In a robot vacuum, air leaves the dust bin's filter and must reach a fan that stands behind it. Coordinates in mm: x from the middle plane, y rearward, z up from the ground.

- Inlet: an 80 × 35 port, corners R3, centred at z 37.5. A foam gasket, 92 × 47, is glued round it on a plane that leans back 5° and passes y 38.1 at z 37.5.
- Outlet: a rubber seat lies on a flat at z 21, with a 33 mm spigot, 2 long, pointing down at (0, 88). The fan's inlet is 30 wide. The seat is 73 across, so behind y 51.5 the duct must stay under it.
- The chassis floor is at z 10, with a gasket squeezed to 1 mm. A locating rib 3.5 high begins at y 38.2, is ±45.8 wide to y 53.5 and narrows to ±16.7 at y 109.8, with R17.8 corners.
- Posts for 2.9 mm screws at (±46, 68), tops at z 19.
- Hinge arms swing beyond x ±49 above z 55.
- Suction 1,200 Pa; fine dust. 100,000 a year.

The chassis floor can be the duct's fourth wall, so I leave the underside open. The core then draws straight out, and one floor gasket seals the whole edge.

The shape is a tall box behind the port, up to z 62, and a low tail under the fan with its roof at z 21. The tail is 9 mm high inside. Air turning up into the 30 mm inlet passes π × 30 × 9 = 848 mm², more than the inlet's own 707 mm². The tightest place is at the inlet's front edge, y 73, where the tail is 72 wide inside: 72 × 9 = 648 mm², 8% less than the inlet, so the tail does throttle the air slightly.

The front face follows the 5° lean, which gives the gasket an even bed. The walls stand just outside the locating rib. Suction pulls on the tail's roof with about 1,200 Pa × 0.004 m² = 5 N, little for 2 mm of ABS. Two ears, 8 mm wide, take the screws, and a 33.3 mm hole receives the seat's spigot.

It is injection-moulded; a slide forms the port. The outer wall widens toward the foot. Under each ear that would be 8 × tan 0.7° = 0.1 mm, enough to catch the steel that forms the ear's underside from below. So the wall's outside leans the other way there: 0.2 mm is off at the foot and 0.02 mm at the ear, which leaves a foot 1.8 mm thick. The sides of this shallow cut open downward by 4°, because the two halves of the mould shut on each other there.

CAD program (CadQuery, mm):

```python
"""Duct."""

import math
import cadquery as cq

WALL = 2
DRAFT = 0.7
SHUT_OFF = 4  # draft where one half of the mould shuts on the other
CORNER = 1
SIDES = (1, -1)
CLEAR = 3.2
FLOOR_Z = 8
INSIDE_Z = FLOOR_Z + WALL
PORT_W, PORT_Z, PORT_H = 80, 37.5, 35
SEAL_Y, SEAL_LEAN, SEAL_GAP = 32.1, 5, 2.7  # the bin's sealing plane at z 0, its lean in degrees, and the gap from it to the duct's face
DUCT_W, DUCT_Y, DUCT_STEP_Y, DUCT_TOP, DUCT_Z = 96, 36, 50, 62, 21
DUCT_SCREW, DUCT_FOOT_Z = (46, 68), INSIDE_Z + 1
FAN_Y = 88
FAN_INLET = 30


def poly(points, radii):
    """A convex polygon, anticlockwise, with a corner radius for each corner."""
    corners = [cq.Vector(*p) for p in points]

    def outline(inset):
        turns = []
        for before, at, after, radius in zip(corners[-1:] + corners, corners, corners[1:] + corners[:1], radii):
            a, b = (at - before).normalized(), (after - at).normalized()
            na, nb = cq.Vector(-a.y, a.x), cq.Vector(-b.y, b.x)
            mitre = (na + nb) * (1 / (1 + na.dot(nb)))
            r = radius - inset if radius else 0
            centre = at + mitre * (inset + r)
            turns.append((centre - na * r, centre - mitre.normalized() * r, centre - nb * r, radius))
        edges = []
        for (start, middle, end, radius), following in zip(turns, turns[1:] + turns[:1]):
            if radius:
                edges.append(cq.Edge.makeThreePointArc(start, middle, end))
            edges.append(cq.Edge.makeLine(end, following[0]))
        return cq.Wire.assembleEdges(edges)
    return outline


def rect(x0, x1, y0, y1):
    return poly([(x0, y0), (x1, y0), (x1, y1), (x0, y1)], [0] * 4)


def slot(x0, x1, y, d):
    """A slot along x between two centres."""
    return lambda inset: (
        cq.Workplane("XY", origin=((x0 + x1) / 2, y, 0))
        .slot2D(abs(x1 - x0) + d - 2 * inset, d - 2 * inset)
        .val()
    )


DUCT_HALF = [(DUCT_W / 2, DUCT_Y), (DUCT_W / 2, DUCT_STEP_Y + 4), (18, FAN_Y + 24)]
DUCT = poly(DUCT_HALF + [(-x, y) for x, y in DUCT_HALF[::-1]], [0, 0, 20, 20, 0, 0])


def drafted(plan, start, end, inset=0, draft=DRAFT, on=cq.Plane.XY()):
    """A plan drawn from one height to another; it narrows on the way, or widens if the draft is negative."""
    levels = [(start, inset), (end, inset + abs(end - start) * math.tan(math.radians(draft)))]
    wires = [plan(i).moved(on.location * cq.Location((0, 0, z))) for z, i in sorted(levels)]
    return cq.Workplane(obj=cq.Solid.makeLoft(wires, True))


SEAL_FACE = cq.Plane((0, SEAL_Y, 0), (1, 0, 0), (0, -1, math.tan(math.radians(SEAL_LEAN))))
DUCT_FACE = cq.Workplane(SEAL_FACE).workplane(offset=-SEAL_GAP).plane


def duct_solid(inset):
    step = drafted(rect(-80, 80, DUCT_STEP_Y, 150), DUCT_Z - inset, 70, -inset, -DRAFT)
    face = drafted(rect(-80, 80, 0, 90), -inset, 20, draft=0, on=DUCT_FACE)
    return drafted(DUCT, DUCT_FOOT_Z, DUCT_TOP - inset, inset).cut(step).cut(face)


def outside_corner(edge):
    """The sharp outside corners of the duct's inside, except those round its foot."""
    at = edge.Center()
    if at.y > DUCT_STEP_Y - 1:
        return abs(at.z - (DUCT_Z - WALL)) < 0.01
    # the step's inside corner and the slight bend in the front run across the middle, low down
    return at.z > DUCT_FOOT_Z + 1 and (abs(at.x) > 1 or at.z > DUCT_Z)


duct = (
    duct_solid(0)
    .edges(cq.selectors.NearestToPointSelector((0, DUCT_STEP_Y, DUCT_Z)))
    .fillet(CORNER)
)

screw_x, screw_y = DUCT_SCREW
ears = [slot(s * screw_x, s * screw_x * 0.7, screw_y, 8) for s in SIDES]
for ear in ears:
    duct = duct.union(drafted(ear, DUCT_Z - WALL, DUCT_Z, draft=0))

# under the ears the wall's outside leans the other way, to free the steel that comes from below
for ear in ears:
    duct = duct.cut(
        drafted(ear, DUCT_Z - WALL, DUCT_FOOT_Z, 0, -SHUT_OFF)
        .cut(drafted(DUCT, DUCT_Z - WALL, DUCT_FOOT_Z, 0.12))
    )

duct = duct.cut(duct_solid(WALL).edges().filter(outside_corner).fillet(CORNER))

# the fan's inlet, with a lead-in chamfer, and the screw holes
duct = (
    duct.copyWorkplane(cq.Workplane("XY", origin=(0, 0, DUCT_Z)))
    .pushPoints([(0, FAN_Y)])
    .cskHole(FAN_INLET + 3.3, FAN_INLET + 3.3 + 2 * 0.5, 90)
    .pushPoints([(s * screw_x, screw_y) for s in SIDES])
    .hole(CLEAR)
)

port = (
    cq.Workplane("XZ", origin=(0, SEAL_Y, PORT_Z))
    .rect(PORT_W, PORT_H)
    .extrude(-(DUCT_STEP_Y - 5 - SEAL_Y))
    .edges("|Y")
    .fillet(3)
)
duct = duct.cut(port)

result = duct
```
